This plate closes one end of a twin-cylinder air actuator and holds the screws that stop its two pistons. Positions are (across, up) from the middle of the lower edge, seen from outside.

1. The body's end face is 76.2 x 29.4 mm, with 21 mm bores at (±18.8, 14.7).
2. Air leaves the body at (-5.9, 4.3) for the right bore and at (5.9, 25.1) for the left one. The two lines must not meet. Seals lie in the body's face and keep 6 mm from the middle screw's axis.
3. Stop screws, 5/16-24 UNF, stand at (±20.65, 17.6). One may take 485 N while 7 bar acts on the other bore.
4. The body has M4 threads at (±33, 5.2), (±33, 24.2) and (0, 14.7), and 3 mm dowels, 3 mm proud, at (-34, 14.7) and (34, 17.2).
5. A sealing washer and a lock nut seat outside each stop screw.
6. Needed: 1,200 a year.

The air has to change sides within the plate. Two channels, 3 mm wide and 2.5 deep, are milled in the inner face. One runs below the middle screw and one above it, so each stays inside its own seal and no cross drilling or plug is needed.

The plate is 8 mm of 6061-T6, milled and hard anodised. That thickness gives the stop screws about one diameter of thread. It also lets the M4 heads sink 4.2 mm, so they stay flush, with 3.8 mm left under them.

The dowel holes are 3.1 mm, free on the 3 mm pins, and 3.5 mm deep, so the pins never hold the plate off its seals. One hole is 2.5 mm above the other, so the plate goes on only one way up. The outer face stays flat for the washers.

CAD program (FreeCAD, mm):

```python
"""Stop plate."""

import math
import FreeCAD as App
import Part
from FreeCAD import Vector

UNF_5_16 = (7.94, 25.4 / 24, 6.9)  # 5/16-24 UNF
M4_CLEAR = 4.5
DRILL_POINT = 118
MOUTH = 0.3  # chamfer at the mouth of a hole
BODY_W = 76.2
BODY_H = 29.4
BORE_Y = 18.8
BORE_Z = BODY_H / 2
GALLERY_Y = 7
GALLERY_Z = 4.9
LINK_Y = 5.9
LINK_Z = 4.3
CHANNEL_W, CHANNEL_DEPTH, CHANNEL_END = 3, 2.5, (9.5, -130)  # a groove in the plate leads from each mouth to a place in the bore: radius, angle
PLATE_T, PLATE_CORNER, PLATE_EDGE = 8, 0.7, 0.15
PLATE_SCREWS = [(-33, 5.2), (33, 5.2), (-33, 24.2), (0, BORE_Z), (33, 24.2)]  # across, up
PLATE_BORE_D = 7.5
PLATE_BORE_DEPTH = 4.2
PIN_Y = 34
PIN_KEY = 2.5  # one of the two stands off mid-height, so that a plate can be screwed on only at its own end, and one way up
PIN_SLIP_D = 3.1
PIN_SLIP_DEPTH = 3.5
PIN_DRILL_D = 2.8
PIN_DRILL_PAST = 0.8
STOP_Y, STOP_Z = 20.65, 17.6
SIDES = (-1, 1)


def polar(r, degrees):
    return r * math.cos(math.radians(degrees)), r * math.sin(math.radians(degrees))


def point_of(d):
    """Length of a drill's point."""
    return d / 2 / math.tan(math.radians(DRILL_POINT / 2))


def turned(points):
    """A solid of revolution about Z from (radius, z) corners."""
    corners = [Vector(r, 0, z) for r, z in points]
    half = Part.Face(Part.makePolygon(corners + corners[:1]))
    return half.revolve(Vector(0, 0, 0), Vector(0, 0, 1), 360)


def blind_hole(d, depth, drill, drill_depth, mouth=MOUTH):
    """The room of a tapped or reamed hole below z = 0: chamfered mouth, full size to depth, then the drill and its point."""
    rim = [(d / 2 + mouth, 0), (d / 2, -mouth)] if mouth else [(d / 2, 0)]
    step = [(d / 2, -depth), (drill / 2, -depth)] if drill < d else []
    return turned([(0, 0), *rim, *step, (drill / 2, -drill_depth), (0, -drill_depth - point_of(drill))])


def through_hole(d, depth, top=MOUTH, bottom=MOUTH):
    """The room of a hole from z = 0 down through depth, chamfered at both mouths."""
    return turned([(0, 0), (d / 2 + top, 0), (d / 2, -top), (d / 2, bottom - depth), (d / 2 + bottom, -depth), (0, -depth)])


def slot(start, end, width, depth):
    """A round-ended slot between two centres, from z = 0 up to depth."""
    a, b = Vector(*start, 0), Vector(*end, 0)
    along = (b - a).normalize() * (width / 2)
    across = Vector(-along.y, along.x, 0)
    outline = Part.Wire([
        Part.LineSegment(a - across, b - across).toShape(),
        Part.Arc(b - across, b + along, b + across).toShape(),
        Part.LineSegment(b + across, a + across).toShape(),
        Part.Arc(a + across, a - along, a - across).toShape(),
    ])
    return Part.Face(outline).extrude(Vector(0, 0, depth))


def opposite(x, y, *rest):
    """A place on an end face, turned half round about the face's middle."""
    return -x, BODY_H - y, *rest


LINKS = [(-LINK_Y, LINK_Z), opposite(-LINK_Y, LINK_Z)]
CHANNEL_Y, CHANNEL_Z = BORE_Y + polar(*CHANNEL_END)[0], BORE_Z + polar(*CHANNEL_END)[1]
CHANNELS = {-1: [(LINKS[0], (CHANNEL_Y, CHANNEL_Z)), (LINKS[1], opposite(CHANNEL_Y, CHANNEL_Z))],
            1: [((s * GALLERY_Y, GALLERY_Z), (s * CHANNEL_Y, CHANNEL_Z)) for s in SIDES]}
PINS = {end: [(-PIN_Y, BORE_Z), (PIN_Y, BORE_Z - end * PIN_KEY)] for end in SIDES}
STOPS = [(s * STOP_Y, STOP_Z) for s in SIDES]
side = -1
thread = UNF_5_16
threaded = STOPS

w, h, c = BODY_W / 2, BODY_H, PLATE_CORNER
outline = [(c - w, 0), (w - c, 0), (w, c), (w, h - c), (w - c, h), (c - w, h), (-w, h - c), (-w, c), (c - w, 0)]
plate = Part.Face(Part.makePolygon([Vector(x, y, 0) for x, y in outline])).extrude(Vector(0, 0, PLATE_T))
rims = [e for e in plate.Edges if abs(e.CenterOfMass.z - PLATE_T / 2) > PLATE_T / 2 - 0.01]
plate = plate.makeChamfer(PLATE_EDGE, rims)

cuts = []
for x, y in PLATE_SCREWS:
    cuts.append(Part.makeCylinder(M4_CLEAR / 2, PLATE_T, Vector(x, y, 0)))
    cuts.append(Part.makeCylinder(PLATE_BORE_D / 2, PLATE_BORE_DEPTH, Vector(x, y, PLATE_T - PLATE_BORE_DEPTH)))
for x, y in threaded:
    cuts.append(through_hole(thread[0], PLATE_T).translated(Vector(x, y, PLATE_T)))
for x, y in PINS[side]:
    pin_hole = blind_hole(PIN_SLIP_D, PIN_SLIP_DEPTH, PIN_DRILL_D, PIN_SLIP_DEPTH + PIN_DRILL_PAST)
    pin_hole.Placement = App.Placement(Vector(x, y, 0), App.Rotation(Vector(1, 0, 0), 180))
    cuts.append(pin_hole)
for mouth, bore in CHANNELS[side]:
    cuts.append(slot(mouth, bore, CHANNEL_W, CHANNEL_DEPTH))

for room in cuts:
    plate = plate.cut(room)

result = plate.removeSplitter()
Part.show(result)
```
